Design the rigid core of a 40 mm pneumatic piston; its rubber seal is moulded onto it afterwards. Heights are from the core's lower main face, in mm.

- Rod: M8 x 1.25, 10 long, shoulder Ø11.95 at height 16.5. The rod's end, not the core, must meet the open stop.
- That stop is a Ø8 nose which comes up the middle from below.
- Front cover: a recess Ø17, 6 deep, in which the piston stops with its main face still 0.5 clear of the cover.
- A lip seal 8 x 14 x 4 sits below, round the nose. A pressed-on cup, bore 19 and 5.5 deep inside, shuts it in.
- The moulded seal fills the space out to the bore, over about 9 of height, and must not pull off at 1.2 MPa.
- The core is screwed to the rod with thread locker.
- 3,000 a year.

Everything here is concentric, so the core is turned from 6061-T6 bar, with hub, rib and thread in one chucking.

The body is 32 mm across and 10 mm high, which leaves 4 mm of radius for rubber. At 1.2 MPa that ring of rubber is pushed with 452 mm² x 1.2 = 543 N. The bond does not carry this alone: a rib 35.2 mm across and 3 mm wide locks the rubber in.

A 16 mm hub, 6.5 mm high, enters the cover's recess and stops the piston with 0.5 mm of air above its face. The thread is 9.5 mm long, so the rod's 10 mm end stands 0.5 mm out of it and takes the blow of the open stop. Below it a 9.5 mm bore clears the nose.

The boss underneath is 19.07 mm across for the press fit and has an open 14 mm seat for the lip seal. Two 3 mm holes in the upper face take a pin spanner.

The part in CadQuery (millimetres):

```python
"""Piston core; z = 0 is its lower main face, and the hub points up."""

import math
import cadquery as cq

ROD_THREAD = 8
ROD_ENDS = (10, 12)
CORE_D, CORE_H, CORE_RIB, CORE_HUB = 32, 10, (35.2, 3), (16, 6.5)  # piston
CORE_KEY_HOLE, CORE_KEY_LEAD, CORE_KEY_X = (3, 4), 0.3, 12  # for a pin spanner
CUSHION_BORE = 9.5
CUSHION_BOSS, CUSHION_TIGHT = (19, 5.4), 0.07  # under the core, for the pressed-on cup
CUSHION_SEAT = (14, 4.2)


def revolved(profile):
    """A solid about z from its half section (radius, z)."""
    return cq.Workplane("XZ").polyline(profile).close().revolve(360, (0, 0, 0), (0, 1, 0))


def hole(d, depth, lead):
    """What the drill takes away, downward from z = 0; lead is the chamfer at its mouth."""
    r = d / 2
    point = r / math.tan(math.radians(59))
    return revolved([(0, 0), (r + lead, 0), (r, -lead), (r, -depth), (0, -depth - point)])


CORE_TOP = CORE_H + CORE_HUB[1]
CORE_FLOOR = CORE_TOP - ROD_ENDS[0] + 0.5  # the rod's end stands out of it, and alone meets the open stop
CUSHION_SEAT_Z = CUSHION_SEAT[1] - CUSHION_BOSS[1]


def piston_core_profile():
    """Outside and bore, each from the bottom up."""
    r, rib, hub, thread = CORE_D / 2, CORE_RIB[0] / 2, CORE_HUB[0] / 2, ROD_THREAD / 2
    boss, foot, seat, room = (CUSHION_BOSS[0] + CUSHION_TIGHT) / 2, -CUSHION_BOSS[1], CUSHION_SEAT[0] / 2, CUSHION_BORE / 2
    low, high = (CORE_H - CORE_RIB[1]) / 2, (CORE_H + CORE_RIB[1]) / 2
    return ([(boss - 0.4, foot), (boss, foot + 0.6), (boss, 0), (r, 0), (r, low), (rib, low), (rib, high), (r, high), (r, CORE_H), (hub, CORE_H), (hub, CORE_TOP - 0.3), (hub - 0.3, CORE_TOP)],
            [(seat + 0.3, foot), (seat, foot + 0.3), (seat, CUSHION_SEAT_Z), (room, CUSHION_SEAT_Z), (room, CORE_FLOOR), (thread, CORE_FLOOR), (thread, CORE_TOP - 0.3), (thread + 0.3, CORE_TOP)])


outside, bore = piston_core_profile()
core = revolved(outside + bore[::-1])
key_hole = hole(*CORE_KEY_HOLE, CORE_KEY_LEAD)
for way in (-1, 1):
    core = core.cut(key_hole.translate((way * CORE_KEY_X, 0, CORE_H)))

result = core
```
